Between a drone's tank and its battery stands a carrier that holds the battery basket. The origin lies on the centreline, midway between the front dowels in height. Y runs aft from the dowels, Z up.

- In front it meets two metal brackets with faces at X ±139. Each takes two hollow 8 mm dowels with M5 screws at Z ±18, put in from the inside once the carrier is in place.
- Behind, two angles lie against a flat face at Y 77. Each has four M4 threads at X ±128, Z -19, -29, -39 and -49.
- Two tank guides, 11 mm deep with their play, go on the inner sides at the dowels. The tank's neck between them is 250 mm wide.
- Room in height: Z -67 to 27.
- Load: standing, the rear feet push the basket up with 255 N at Y 311. In flight a 9.6 kg battery hangs at Y 144.
- Spray and fertiliser. 1,000 a year.

The standing load decides: 255 N × 0.311 m = 79 N·m. Shared by two dowel pairs 36 mm apart, that is 1,100 N per dowel. On 3 mm sheet it gives 1,100 / (8 × 3) = 46 MPa of bearing, which 5052-H32 carries.

One sheet, laser-cut and bent to a U, joins both sides without a weld. It is 278 mm wide outside and 91 high. The inside bend radius is 4 mm, and the cheeks stand 272 mm apart inside, which leaves 11 mm for a guide on each side of the neck.

Bending never places holes well enough for dowels. So the laser cuts them at 7.5 mm, and they are reamed to 8 mm after bending, in a jig whose bushes guide the reamer; a free one would only follow the old hole. The eight screw holes near the bends are drilled then too, so the bend can't pull them oval. Windows in back and cheeks save weight, and the cheeks' lower front corners are cut away.

The part in build123d (millimetres):

```python
"""Partition. The brief's origin, midway between the front dowels, lies at (0, 3, 285) here."""

import math
from build123d import *

SIDES = (1, -1)
CLEAR = {3: 3.4, 4: 4.5, 5: 5.3}  # ISO 273 clearance holes
ARM_Z = 285
CHEEK_X = 139
PARTITION_Y, PARTITION_T, PARTITION_Z, CHEEK_FRONT = 80, 3, (220, 311), -12
CHEEK_SCREW_Y, CHEEK_SCREW_Z = 3, 18
DOWEL_D = 8
BEND_R = 4
ANGLE_SCREW_X = 128
ANGLE_SCREW_Z = (236, 246, 256, 266)
WINDOW_R = 5
UP = (0, 0, 1)


def both_sides(half):
    """The points of the left half, then those of the right in the same sense."""
    return [*half, *[(-p[0], *p[1:]) for p in reversed(half) if p[0]]]


def outline(points, radius=0):
    """A face through corners (x, y) or (x, y, radius)."""
    turn = sum(a[0] * b[1] - a[1] * b[0] for a, b in zip(points, [*points[1:], points[0]]))
    face = Face(Wire.make_polygon([tuple(p[:2]) for p in points[::1 if turn > 0 else -1]]))
    for p in points:
        if r := p[2] if len(p) > 2 else radius:
            face = face.fillet_2d(r, [face.vertices().sort_by_distance((*p[:2], 0))[0]])
    return face


def window(x0, x1, y0, y1, radius=0):
    return outline([(x0, y0), (x1, y0), (x1, y1), (x0, y1)], radius)


def at(point, out=UP):
    """A place on a face, with z along the way out of it."""
    return Plane(point, z_dir=out).location


CHEEK_SCREWS = [at((CHEEK_X, CHEEK_SCREW_Y, ARM_Z + s * CHEEK_SCREW_Z), (-1, 0, 0)) for s in SIDES]


def channel(half, back, tips, t, radius):
    """The section of a sheet bent to a U: outer half width, y of the back's outer face and of the tips, outer radius."""
    inner = back + math.copysign(t, tips - back)
    return outline(both_sides([(half, back, radius), (half, tips, 0), (half - t, tips, 0), (half - t, inner, radius - t)]))


def partition_sheet():
    low, high = PARTITION_Z
    with BuildPart() as partition:
        extrude(Pos(0, 0, low) * channel(CHEEK_X, PARTITION_Y, CHEEK_FRONT, PARTITION_T, PARTITION_T + BEND_R), high - low)
        with BuildSketch(Plane.XZ):
            add([window(s * 62, s * 112, z0, z1, WINDOW_R) for s in SIDES for z0, z1 in ((229, 253), (263, 296))])
            add(window(-40, 40, 231, 248, 3))
            with Locations(*both_sides([(35, 262), (35, 296), (122, 296)])):
                Circle(3)
        extrude(amount=-2 * PARTITION_Y, mode=Mode.SUBTRACT)
        with BuildSketch(Plane.YZ):
            add(outline([(27, low - 2), (5, 241, 6), (CHEEK_FRONT - 2, 241), (CHEEK_FRONT - 2, low - 2)]))
            add([window(28, 42, 281, 299, 6.5), window(29, 41, 262, 277, 5.5), window(26, 42, 237, 256, 4)])
            with Locations((20, 233)):
                SlotOverall(10, 5, rotation=-45)
            with Locations(*[(50, z) for z in (227, 259, 295)]):
                Circle(CLEAR[3] / 2)
            with Locations(*[(CHEEK_SCREW_Y, ARM_Z + s * CHEEK_SCREW_Z) for s in SIDES]):
                Circle(DOWEL_D / 2 - 0.25)
        extrude(amount=2 * CHEEK_X, both=True, mode=Mode.SUBTRACT)
    return partition.part


BASKET_SCREWS = [at((x, PARTITION_Y - PARTITION_T, z), (0, -1, 0)) for x, z in both_sides([(ANGLE_SCREW_X, z) for z in ANGLE_SCREW_Z])]

with BuildPart() as partition:
    add(partition_sheet())
    with Locations(*BASKET_SCREWS):
        Hole(CLEAR[4] / 2, PARTITION_T)
    with Locations(*CHEEK_SCREWS):
        Hole(DOWEL_D / 2)

result = partition.part
```
